Two of these discs turn the output of a cycloidal reducer, 600 a year. One design must serve for both, mounted half a turn apart.

From the disc's centre:
- It rolls inside 40 fixed pins of 3 mm on an 84 mm circle. Its centre orbits by 0.8 mm, and each orbit turns it by 1/39 of a turn. Play at the flanks is 0.007 mm.
- Two needle cages, 14 × 18 × 8, carry it at 21 mm, at 0 and 180 degrees. Their bores must lie within 0.007 mm.
- Two pillars of the output, which turn with the disc but do not orbit, pass through it at 90 and 270 degrees. They are 16 mm wide, curved on a 24 mm radius, with round ends 50 degrees apart.
- The two discs share 16 mm of length.

Peak torque is 17 N m for each disc. Contact stress on a pin can reach 2,460 MPa for a moment and 1,420 MPa continuously. We have no form grinder.

Those contact stresses call for bearing steel hardened right through: 100Cr6 at 60 HRC. Turning by 1/39 for each orbit inside 40 pins takes 39 lobes.

Hardening distorts the disc, so the lobes are milled with stock and ground afterwards, true to the needle bores. With no formed wheel, a flat one generates each flank in many cuts. It would hit the next flank at the root, so each root has a 2 mm hole where the wheel runs out. The pins don't need the metal there, since the steep flanks carry the torque.

The thickness is 7.9 mm, which leaves 0.1 mm between discs at an 8 mm pitch. The needles run straight in the 18 mm bores. The windows are 18.6 mm wide and clear the pillars by 0.5 mm after the 0.8 mm orbit. A 14 mm middle hole leaves 5 mm of metal to each needle bore.

CAD program (CadQuery, mm):

```python
"""Disc. Both discs are this piece, half a turn apart."""

import math
import cadquery as cq

RING_PINS = 40
RING_PCD = 84
RING_PIN_D = 3
LOBES, THROW = RING_PINS - 1, 0.8
FLANK_FOOT, ROOT_PCD, ROOT_D = 0.11, 79.5, 2  # under its steepest point, this share of a lobe from the root, the flank runs straight into the wheel's run-out
DISC_T = 7.9
DISC_HOLE_D = 14
CAGE_D = 18
FLANK_PLAY = 0.007
MODULE = 1
SUN_TEETH = 12
PLANET_TEETH = 30
CRANK_R, CRANK_ANGLES = MODULE * (SUN_TEETH + PLANET_TEETH) / 2, (0, 180)
PILLAR_R, PILLAR_W, PILLAR_ARC, PILLAR_ANGLES = 24, 16, 50, (90, 270)
WINDOW_W = PILLAR_W + 2 * THROW + 1


def polar(r, angle):
    return (r * math.cos(math.radians(angle)), r * math.sin(math.radians(angle)))


def circle_of(r, angles):
    return [polar(r, a) for a in angles]


def lobe_point(t, out=0):
    """The disc's flank, t lobes on from the root on +X: the pins' trochoid less the pin's radius and the play. With out, a point that far off it."""
    angle = 360 * t / LOBES
    centre, swing = cq.Vector(polar(RING_PCD / 2, angle)), cq.Vector(polar(THROW, RING_PINS * angle))
    return centre - swing + (centre - swing * RING_PINS).normalized() * (out - RING_PIN_D / 2 - FLANK_PLAY)


def lobe_normal(t):
    return lobe_point(t, 1) - lobe_point(t)


FLANK_STOPS = (FLANK_FOOT, 0.14, 0.3, 0.4)
LOBE_STOPS = FLANK_STOPS + tuple(1 - t for t in FLANK_STOPS[::-1])  # seven arcs follow a lobe within 0.0004


def lobed_outline():
    """The straight feet of two flanks meet in a vee, whose point the run-out takes away."""
    normal = lobe_normal(FLANK_FOOT)
    vee_r = lobe_point(FLANK_FOOT).dot(normal) / normal.x
    outline = cq.Workplane("XY").moveTo(*polar(vee_r, 0))
    for k in range(LOBES):
        foot = lobe_point(k + LOBE_STOPS[0])
        outline = outline.lineTo(foot.x, foot.y)
        for a, b in zip(LOBE_STOPS, LOBE_STOPS[1:]):
            outline = outline.threePointArc(lobe_point(k + (a + b) / 2), lobe_point(k + b))
        outline = outline.lineTo(*polar(vee_r, 360 * (k + 1) / LOBES))
    return outline.close()


def pillar_outline(width):
    outline = cq.Workplane("XY")
    inner, outer = PILLAR_R - width / 2, PILLAR_R + width / 2
    for angle in PILLAR_ANGLES:
        start, end = angle - PILLAR_ARC / 2, angle + PILLAR_ARC / 2
        outline = (
            outline.moveTo(*polar(inner, start))
            .threePointArc(polar(inner, angle), polar(inner, end))
            .tangentArcPoint(polar(outer, end), relative=False)
            .threePointArc(polar(outer, angle), polar(outer, start))
            .tangentArcPoint(polar(inner, start), relative=False)
            .close()
        )
    return outline


# Bearing steel, 60 HRC all through, which bears 1500 MPa for good and 4000 for a moment. Were one pin to carry the whole reducer, it would see 1420 at rated torque and 2460 at peak.
roots = cq.Workplane("XY").polarArray(ROOT_PCD / 2, 0, 360, LOBES).circle(ROOT_D / 2).extrude(DISC_T)
disc = (
    lobed_outline()
    .extrude(DISC_T)
    .cut(roots)
    .cut(pillar_outline(WINDOW_W).extrude(DISC_T))
    .faces(">Z")
    .workplane(origin=(0, 0, DISC_T))
    .hole(DISC_HOLE_D)
    .pushPoints(circle_of(CRANK_R, CRANK_ANGLES))
    .hole(CAGE_D)
    .edges("%CIRCLE")
    .filter(lambda e: abs(e.radius() - CAGE_D / 2) < 1e-6)
    .chamfer(0.3)
)

result = disc
```
